On a scrubbing robot's brush deck, an arm that trails the squeegee swings round the brush's axis. The part wanted here is the fixed journal for that arm, and also the spacer between the deck's sheet top and the motor's mount above.

- Datum: the deck's top face and the brush's axis.
- Four M8 screws on a 100 mm circle come from below, and clamp deck, this part, an 8 mm plate 144 mm across and the motor.
- The arm runs on two flanged acetal bushes of 130 mm bore. Together they stand 10 mm high, their flanges are 150 mm across, and they must stay free when the screws are tight.
- A 25 mm motor shaft passes through the middle.
- A 12 mm water pipe stands 96 mm from the axis.
- Swing: 20 degrees each way, all day, in splashes of cleaner.
- Load: 30 N m from the motor, 1.1 kN sideways if the deck hits something.
- 200 a year.

The clamp force has to go past the arm and not through it, so this is a stiff ring with a step. A 3 mm flange, 150 mm across, carries the lower bush. Above it a journal 10.7 mm high takes the 10 mm stack and leaves 0.7 mm of play under the motor's plate, however hard the screws are drawn.

The journal measures 129.5 mm in a 130 mm bore; the half millimetre lets the wide, short bearing turn with some dirt in it. I turn the ring from 6061-T6 tube, which saves boring out the 60 mm middle, and that opening clears the shaft easily.

Four 9 mm holes leave 10 mm of metal to the running face. Bare aluminium would wear against gritty acetal, so the part is hard anodised 30 µm thick. The flange stays 15 mm inside the water pipe.

CAD program (CadQuery, mm):

```python
"""Pedestal."""

import cadquery as cq

JOURNAL_D = 130
PEDESTAL_HIGH = 13.7
MOTOR_PCD = 100

result = (
    cq.Workplane("XY")
    .circle(75)
    .extrude(3)
    .edges("%CIRCLE")
    .chamfer(0.5)
    .faces(">Z")
    .workplane()
    .circle(JOURNAL_D / 2 - 0.25)
    .extrude(PEDESTAL_HIGH - 3)
    .faces(">Z")
    .edges()
    .chamfer(0.5)
    .faces(">Z")
    .workplane()
    .hole(60)
    .edges("%CIRCLE")
    .edges(cq.selectors.RadiusNthSelector(0))
    .chamfer(0.5)
    .faces(">Z")
    .workplane()
    .polarArray(MOTOR_PCD / 2, 45, 360, 4)
    .hole(9)
)
```
